- A user being raised to standing holds on to one of these in each hand.
- Datum: top of the steel beam that it stands over; heights upward.
- Post: fixed to the beam, 17.7 in diameter from 5 to 52 high, thicker below that. An M5 thread in its front at 29 can secure the grip.
- Hood: padded surface at 65. At least 100 must stand clear above it for the hand.
- Chest pad: the back of its board is 15 ahead of the post's axis. It reaches up to 73 and covers the thread. It goes on after the grip, and its own screws lie under its glued foam.
- A glued plastic cap will close the top and a collar will cover the hood's opening; both are made to suit.
- Load: 200 N sideways near the top.
- Bare hands, sweat, disinfectant several times a day. Must be replaceable.
- 200 a year.

Sweat and disinfectant would get under a coating, so the grip is 304 stainless, polished. Tube of 22 x 2 suits a hand, and its nominal bore of 18 mm slips over the 17.7 mm post. A wall 10% too thick would leave only 17.6 mm, and a weld bead less, so the tube is bought seamless or with its bead removed, and a piece that still sticks is reamed to 18 mm over its lower 50 mm.

It is sawn to 173 mm. The lower end starts 6 mm up, just above the post's thicker foot, so 46 mm of tube laps the post. The top is at 179 mm, which leaves 114 above the hood and 106 above the chest pad.

The bare tube is weakest at the post's top: 200 N x about 120 mm over 577 mm³ is 42 MPa.

One 5.5 mm hole through the front wall, 23 mm from the lower end, takes an M5 screw into the post. It stops the grip from turning or lifting. The chest pad's board is only 4 mm in front of the grip, so the screw needs a button head, which is 2.75 mm high. Undoing it frees the grip, but the pad has to come off first, and its foam must be peeled from the board to reach its screws. A new grip therefore also costs new foam on the pad.

The part in CadQuery (millimetres):

```python
"""Grip. It stands on z = 0, its lower end, which is 6 above the beam's top; x points to the front."""

import cadquery as cq

CLEAR = {3: 3.4, 4: 4.5, 5: 5.5, 6: 6.6, 8: 9}
YOKE = (546, 758)
YOKE_H = 50
GRIP_D = 22
GRIP_WALL = 2
GRIP_TOP = 965
GRIP_CAP_TOP = 3
YOKE_LOW, YOKE_TOP = YOKE[1] - YOKE_H / 2, YOKE[1] + YOKE_H / 2
GRIP_LOW = YOKE_TOP + 6
GRIP_POST_Z = (YOKE_LOW - 4, 835)
GRIP_SCREW_Z = (GRIP_LOW + GRIP_POST_Z[1]) / 2 - GRIP_LOW

tube = (
    cq.Workplane("XY")
    .circle(GRIP_D / 2)
    .circle(GRIP_D / 2 - GRIP_WALL)
    .extrude(GRIP_TOP - GRIP_CAP_TOP - GRIP_LOW)
)

# The screw's hole goes through the front wall only.
screw_hole = (
    cq.Workplane("YZ")
    .center(0, GRIP_SCREW_Z)
    .circle(CLEAR[5] / 2)
    .extrude(GRIP_D)
)

result = tube.cut(screw_hole)
```
